- Closes the rear of a battery box in a mobile robot, holds the battery forward and carries the charging contacts.
- Datum: the centre of its outer face; x across, y up.
- Battery box: four M4 nuts at x = ±90, y = ±35.
- Battery: pressed by two bought rubber buffers with M6 threads, at x = ±64, with 115 N each.
- Outside: an insulating block, 112 x 85 x 12 mm, held by M4 x 16 screws at x = ±45, y = ±9. On its back, at y = ±26.5, live screw heads of 7.6 mm sit at x = ±25, and live hexagon pillars, 8 across flats, pass inward at x = 0.
- Live metal needs 3 mm of air to this part.
- 300 a year. Staff open it with hand tools.

It is a lid under steady pressure from behind, with live metal passing through it. A flat plate of 2 mm DC01, 198 x 90 mm, is laser-cut, tumbled and zinc plated. At 300 a year it needs no tool.

Two slots of 66 x 16 mm surround the live parts. They leave 4.2 mm to the screw heads and 3.4 to the pillars' corners.

The buffers bend the plate between its outer screws: 115 N x 26 mm = 3 N m. The slots leave 58 mm of width, or 39 mm³, so the stress there is 77 MPa.

Clinch nuts in four 5.4 mm holes take the block's screws, so nobody has to hold a nut behind the plate. The holes at the corners and buffers are plain clearance holes.

The model, in CadQuery:

```python
"""Battery retainer. The door of the battery box, which carries the charging contacts. Its outer face is z = 0."""

import cadquery as cq

CONTACT_ZS = (68, 121)
SHEET_T = 2  # thickness of the plate
DOOR_W = 198
DOOR_H = 90
DOOR_SCREW = (90, 35)
DOOR_BUFFER_X = 64
INSULATOR_Z = sum(CONTACT_ZS) / 2
INSULATOR_SCREW = (45, 9)
CONTACT_SCREW_X = 25
CLEAR = {3: 3.4, 4: 4.5, 5: 5.5, 6: 6.6, 8: 9}
CLINCH_D = 5.4
SIDES = (-1, 1)


def four(x, y):
    return [(i * x, j * y) for j in SIDES for i in SIDES]


DOOR_SCREWS, DOOR_BUFFERS, INSULATOR_SCREWS = four(*DOOR_SCREW), [(i * DOOR_BUFFER_X, 0) for i in SIDES], four(*INSULATOR_SCREW)

door = (
    cq.Workplane("XY")
    .rect(DOOR_W, DOOR_H)
    .extrude(-SHEET_T)
    .edges("|Z")
    .fillet(6)
    .pushPoints([(0, z - INSULATOR_Z) for z in CONTACT_ZS])
    .slot2D(2 * CONTACT_SCREW_X + 16, 16)  # clear of the live screws
    .cutBlind(-SHEET_T)
    .pushPoints(DOOR_SCREWS)
    .hole(CLEAR[4])
    .pushPoints(DOOR_BUFFERS)
    .hole(CLEAR[6])
    .pushPoints(INSULATOR_SCREWS)
    .hole(CLINCH_D)
)

result = door
```
